Mains terminals sit behind a window in a fan housing's side wall, and the window needs a lid that meets IP20 (no 12 mm finger). Origin: the window's centre on the wall's outer face, x along the wall, y toward the housing's rear, z outward. The window is 32 mm in x and 25 mm in y; the wall there is 2.2 mm thick at y 0, growing to 2.4 mm at y ±12.5. At each x end a notch, 2 mm long and 6 mm high, lets a screwdriver blade in. The supply cable, up to 10 mm thick, is already wired and tied down when the lid goes on. It leaves straight outward at x 0, lying on a saddle that stands 23 mm out from the wall. The saddle is 10 mm wide in x and reaches from the window's edge at y 12.5 to y 16.5. Keep the lid under z 12, so the housing still passes its wall opening. It is removed only with a tool, and rarely. V0 plastic, 60,000 a year.

Because the cable is already in place, a closed hole won't do. The lid has a notch, 10.6 mm wide and open toward the rear, that slides over the cable and clears its saddle; a 12 mm finger can't follow.

It is a shallow box, 9 mm high with 1.5 mm walls, moulded in PC-ABS V0, which is tough enough for snap legs. The two sides along x sit on the wall. The two ends go through the window as legs, 24.4 mm wide, and slots beside them free them up to the roof, giving 10 mm of spring. Their barbs catch about 0.7 mm behind the wall: 1.5 × 1.5 × 0.7 / 10² = 1.6% strain, fine for a few uses. A blade in either notch pushes a leg back.

The mould parts at the barbs' catch faces, so no slide is needed. The sides slope 3° for release.

The model, in FreeCAD:

```python
"""Terminal cover. Drawn on the housing's side wall: its sides seat there, its ends fill the window and catch, and it goes on over the wired cable."""

import math

import FreeCAD as App
import Part
from FreeCAD import Vector

PLAY = 0.3
DRAFT, SHUT_OFF = 0.6, 3  # degrees
WINDOW_L = 32
WINDOW_H = 25
COVER_H = 9
COVER_T = 1.5
BARB_Z = -2.5
SADDLE_W = 10


def block(w, h, z0, z1, at=(0, 0), angle=DRAFT):
    """A drafted rectangle, w by h at z0."""
    inset = (z1 - z0) * math.tan(math.radians(angle))
    # a wedge narrows along its y, so it is stood up
    body = Part.makeWedge(
        -w / 2, 0, -h / 2, -h / 2 + inset, -w / 2 + inset,
        w / 2, z1 - z0, h / 2, h / 2 - inset, w / 2 - inset,
    )
    body.Placement = App.Placement(Vector(at[0], at[1], z0), App.Rotation(Vector(1, 0, 0), 90))
    return body


def across(section, width, y):
    """An (x, z) section drawn along y, from y on."""
    points = [Vector(x, y, z) for x, z in section]
    return Part.Face(Part.makePolygon(points + points[:1])).extrude(Vector(0, width, 0))


def cover_outside():
    return block(WINDOW_L - 2 * PLAY, WINDOW_H + 6, BARB_Z, COVER_H, angle=SHUT_OFF)


end, roof, leg = WINDOW_L / 2 - PLAY, COVER_H - COVER_T, WINDOW_H - 2 * PLAY
barb = [(end + x, BARB_Z - z) for x, z in ((1, 0), (1, 0.8), (-0.3, 2.9), (0.2 - COVER_T, 2.9), (-COVER_T, 0))]

# The entry: a drafted slot, round at its inner end and open through the side
entry_y = (WINDOW_H - SADDLE_W) / 2
entry_r = SADDLE_W / 2 + PLAY
entry_top_r = entry_r - (COVER_H - BARB_Z) * math.tan(math.radians(DRAFT))
entry_end = Part.makeCone(entry_r, entry_top_r, COVER_H - BARB_Z, Vector(0, entry_y, BARB_Z), Vector(0, 0, 1), 180)
entry_end.rotate(Vector(0, entry_y, 0), Vector(0, 0, 1), 180)
entry = across(
    [(-entry_r, BARB_Z), (entry_r, BARB_Z), (entry_top_r, COVER_H), (-entry_top_r, COVER_H)],
    SADDLE_W,
    entry_y,
).fuse(entry_end).removeSplitter()

cover = cover_outside()
cover = cover.cut(block(2 * (end - COVER_T), WINDOW_H + 6 - 2 * COVER_T, BARB_Z, roof, angle=SHUT_OFF))
for side in (-1, 1):
    cover = cover.cut(block(WINDOW_L + 2, 1.2, BARB_Z, roof, (0, side * (leg / 2 + 0.6))))
    cover = cover.cut(block(WINDOW_L + 2, 6, BARB_Z, 0, (0, side * (WINDOW_H / 2 + 3)), angle=0))
for side in (-1, 1):
    cover = cover.fuse(across([(side * x, z) for x, z in barb], leg, -leg / 2))
cover = cover.cut(entry).removeSplitter()

result = cover
Part.show(result)
```
